- Holds the rear ends of two guide rods and two side beams, and joins them to the shaft that swings them.
- Datum: centre of the hub's rear face; the rods point to −x.
- Shaft: 30 mm, along x, with a 40 mm head 10 mm thick whose front is at x = −67. Its key is 8 mm wide, 40 long, centred at x = −29 on the shaft's +z side, and stands 3 mm out of it. A 43 mm spacer bears on the rear face.
- Rods: 20 mm, at y = ±82, ending at x = −27, with M10 threads in their ends. They must be parallel to each other and to the shaft.
- Beams: channels open inwards, web at y = ±129, 46 mm between flanges that start at y = ±114. M5 screws at x = −43 and −11, z = ±17.
- Loads: 110 N m about the shaft; 0.45 kN across the rods, 350 mm ahead.
- 400 a year, painted hall equipment.

The rods guide a carriage, so their two bores and the shaft's must agree. One casting, bored for all three in one set-up, does that better than a bolted frame. A356 in sand suits 400 a year.

The cross piece is 47 mm deep along the rods. Left solid, it would be heavy and slow to freeze between hub and rod. Two pockets from the rear, 34 mm deep with 4° draft, leave about 13 mm in front and 10 mm above and below.

Each rod stands 24 mm deep in a blind bore, and an M10 screw from behind pulls it against the floor. Under the screw's head 12 mm of metal remain.

The ends are machined to tongues 45.8 mm high, which fit between the beams' flanges with 0.1 mm on each side. The beams are thus located before their screws go in. A broached keyway takes the swing torque.

CAD program (CadQuery, mm):

```python
"""Root bracket."""

import math
import cadquery as cq

LEAD_IN = 0.5
DRILL_POINT = 140
DRAFT = 1
STOCK = 2  # on cast faces that are machined
HUB_FRONT, HUB_REAR, HUB_D, HUB_BORE = -140, -73, 64, 30
SHAFT_HEAD_D, SHAFT_HEAD = 40, 10
KEY_W, KEY_HUB_DEPTH = 8, 3.3  # DIN 6885 A
ROD_D = 20
ROD_Y = 82
ROD_REAR = -100
ROD_SCREW_CLEARANCE = 11
FRAME_Z = 26
BEAM_Y = 129
BEAM_FLANGE = 15
BEAM_FLANGE_T = 3
BEAM_SCREWS_X, BEAM_SCREW_Z = (-116, -84), 17
BEAM_SCREW_D, BEAM_SCREW_PITCH, BEAM_SCREW_DEPTH = 5, 0.8, 12
TONGUE_Y = BEAM_Y - BEAM_FLANGE - 0.5
TONGUE_Z = FRAME_Z - BEAM_FLANGE_T - 0.1
ROOT_RUN_OUT = 8.5
ROOT_FRONT, ROOT_REAR = -124 - HUB_REAR, -77 - HUB_REAR
ROOT_POCKET_Y, ROOT_POCKET_Z, ROOT_POCKET_DEPTH = (39, 65), 16, 34


def both(value):
    return (-value, value)


def oblong(width, height, radius):
    return cq.Sketch().rect(width, height).vertices().fillet(radius)


def tapped_hole(d, depth, pitch):
    """A blind thread along y, drilled three pitches deeper."""
    r, core = d / 2, d / 2 - pitch / 2
    drill_depth = depth + 3 * pitch
    point = core / math.tan(math.radians(DRILL_POINT / 2))
    return (
        cq.Workplane("XY")
        .polyline([(0, 0), (r, 0), (r, depth), (core, depth), (core, drill_depth), (0, drill_depth + point)])
        .close()
        .revolve(360, (0, 0), (0, 1))
    )


def tongue_relief(x, length, radius):
    """What is cut from the end of a cross piece so that it fits inside the beam."""
    root = TONGUE_Y - radius + 1
    half = [(BEAM_Y, TONGUE_Z), (root, TONGUE_Z), (root, 2 * FRAME_Z), (BEAM_Y + 25, 2 * FRAME_Z)]
    return (
        cq.Workplane("YZ", origin=(x, 0, 0))
        .polyline(half + [(y, -z) for y, z in reversed(half)])
        .close()
        .extrude(length)
        .edges("|X and (not <Y) and (not >Y)")
        .fillet(1.5)
        .edges("|X and <Y")
        .filter(lambda e: abs(e.Center().z) < FRAME_Z)
        .fillet(radius)
    )


def is_inside_corner(edge):
    """The edges round the hub and round the pocket floors."""
    c = edge.Center()
    on_hub = HUB_D / 4 < abs(c.y) < HUB_D / 2
    on_floor = abs(c.x - (ROOT_REAR - ROOT_POCKET_DEPTH)) < 0.1
    return on_hub or on_floor


def root_casting():
    plate = (
        cq.Workplane("YZ", origin=(ROOT_FRONT, 0, 0))
        .placeSketch(oblong(2 * (BEAM_Y + STOCK + 1), 2 * (FRAME_Z + 0.5), 3))
        .extrude(ROOT_REAR - ROOT_FRONT, taper=DRAFT)
    )

    hub_r = (HUB_D + 1) / 2
    front, rear = HUB_FRONT - HUB_REAR - STOCK, STOCK
    front_r = hub_r - (ROOT_FRONT - front) * math.tan(math.radians(2))
    rear_r = hub_r - (rear - ROOT_FRONT) * math.tan(math.radians(1.5))
    hub = (
        cq.Workplane("XZ")
        .polyline([(front, 0), (front, front_r), (ROOT_FRONT, hub_r), (rear, rear_r), (rear, 0)])
        .close()
        .revolve(360, (0, 0), (1, 0))
    )

    pocket = (
        cq.Workplane("ZY", origin=(ROOT_REAR, sum(ROOT_POCKET_Y) / 2, 0))
        .placeSketch(oblong(2 * ROOT_POCKET_Z, ROOT_POCKET_Y[1] - ROOT_POCKET_Y[0], 8))
        .extrude(ROOT_POCKET_DEPTH, taper=4)
    )

    casting = plate.union(hub).cut(pocket).cut(pocket.mirror("XZ"))
    return casting.edges().filter(is_inside_corner).fillet(3)


def make_root_bracket():
    front = HUB_FRONT - HUB_REAR
    machined = cq.Workplane("YZ", origin=(front, 0, 0)).rect(400, 400).extrude(-front)
    relief = tongue_relief(ROOT_FRONT, -ROOT_FRONT, ROOT_RUN_OUT)
    bracket = root_casting().intersect(machined).cut(relief).cut(relief.mirror("XZ"))

    # head and shaft
    bracket = (
        bracket.copyWorkplane(cq.Workplane("ZY", origin=(front, 0, 0)))
        .hole(SHAFT_HEAD_D + 0.5, SHAFT_HEAD)
        .copyWorkplane(cq.Workplane("ZY", origin=(front + SHAFT_HEAD, 0, 0)))
        .cskHole(HUB_BORE, HUB_BORE + 2 * LEAD_IN, 90)
    )

    # rods and rod screws
    bracket = (
        bracket.copyWorkplane(cq.Workplane("ZY", origin=(ROOT_FRONT, 0, 0)))
        .pushPoints([(0, y) for y in both(ROD_Y)])
        .cskHole(ROD_D, ROD_D + 2 * LEAD_IN, 90, depth=ROD_REAR - HUB_REAR - ROOT_FRONT)
        .copyWorkplane(cq.Workplane("YZ", origin=(ROOT_REAR, 0, 0)))
        .pushPoints([(y, 0) for y in both(ROD_Y)])
        .cboreHole(ROD_SCREW_CLEARANCE, 18, 11, depth=24)
    )

    # near beam and far beam
    thread = tapped_hole(BEAM_SCREW_D, BEAM_SCREW_DEPTH, BEAM_SCREW_PITCH)
    for x in BEAM_SCREWS_X:
        for z in both(BEAM_SCREW_Z):
            near = thread.translate((x - HUB_REAR, -BEAM_Y, z))
            bracket = bracket.cut(near).cut(near.mirror("XZ"))

    keyway = cq.Workplane("XY").box(200, KEY_W, HUB_BORE / 2 + KEY_HUB_DEPTH, centered=(True, True, False))
    return bracket.cut(keyway)


result = make_root_bracket()
```
